Under each armrest of a wheelchair a rail should close the open side from about 200 mm ahead of the armrest's post to 200 mm behind it; it is fixed to the outer face of that post, a 25 mm square steel tube leaning back 10 degrees, whose top end is the datum. The armrest's bar lies 18 mm above the datum and its pad 45 mm above, reaching 203 mm to the rear, and on one side a 74 mm hand wheel has its axis 193 mm behind and 113 mm below and must stay free for a hand. On the other side the control pod swings outward over the rail on a 12 mm upright rod, whose foot stands 190 mm ahead of the datum and 58 mm below it. People will grab either end, which a plastic plug closes, with 200 N; 600 a year, used outdoors.

The rail is a cantilever both ways from one post, about 200 mm long on each side. At 200 N that makes 41 N m. A 16 x 1.5 mm tube has a section modulus of 227 mm³ and sees about 180 MPa, so S235 is enough. It is welded to the post about 36 mm below the top.

The tube rises 11.5 degrees to the rear, from 78 mm below the datum at its front end. Carried on straight, it would close to about 30 mm under the pad's rear end, where a hand could be caught. So the last 55 mm turn down by 42 degrees, which leaves over 55 mm there. The narrowest place is then over the bend, some 43 mm further forward, with about 40 mm: enough for a flat hand of some 30 mm, but not for a fist. The end still stays some 40 mm above the hand wheel.

The front sets the rail's height: when the pod swings out, the foot of its rod passes over the tube. With the rail 5 mm higher it would clear the tube by only 0.7 mm, less than a welded frame can hold. At this height over 5 mm are left under the pod's rod.

The one bend has a radius of 32 mm, twice the diameter. Both sides of the chair take the same piece.

The part in FreeCAD (millimetres):

```python
"""Side guard rod. y runs to the rear and z up from the floor; the datum, the post's top end, lies at y = -298, z = 658. The tube's axis lies in x = 0."""

import FreeCAD as App
import Part
from FreeCAD import Vector
from math import cos, radians, sin, tan

GUARD_ROD_D, GUARD_ROD_AT, GUARD_ROD_SLOPE, GUARD_ROD_L, GUARD_ROD_BEND, GUARD_ROD_R = 16, (-510, 580), 11.5, (385, 55), 42, 32  # low enough for the pod's rod to swing over it


def toward(start, angle, length):
    return (start[0] + length * cos(radians(angle)), start[1] + length * sin(radians(angle)))


GUARD_KNEE = toward(GUARD_ROD_AT, GUARD_ROD_SLOPE, GUARD_ROD_L[0])
GUARD_ROD = [Vector(0, *GUARD_ROD_AT), Vector(0, *GUARD_KNEE), Vector(0, *toward(GUARD_KNEE, GUARD_ROD_SLOPE - GUARD_ROD_BEND, GUARD_ROD_L[1]))]
points = GUARD_ROD
radius = GUARD_ROD_R
d = GUARD_ROD_D
wall = 1.5

start, knee, end = points
dir_in = (knee - start).normalize()
dir_out = (end - knee).normalize()
half_bend = radians(GUARD_ROD_BEND / 2)
setback = radius * tan(half_bend)
bend_start = knee - dir_in * setback
bend_mid = knee + (dir_out - dir_in).normalize() * (radius / cos(half_bend) - radius)
bend_end = knee + dir_out * setback

path = Part.Wire([
    Part.LineSegment(start, bend_start).toShape(),
    Part.Arc(bend_start, bend_mid, bend_end).toShape(),
    Part.LineSegment(bend_end, end).toShape(),
])


def rod(r):
    profile = Part.Wire([Part.makeCircle(r, start, dir_in)])
    return path.makePipeShell([profile], True, False)


tube = rod(d / 2).cut(rod(d / 2 - wall))

result = tube
Part.show(result)
```
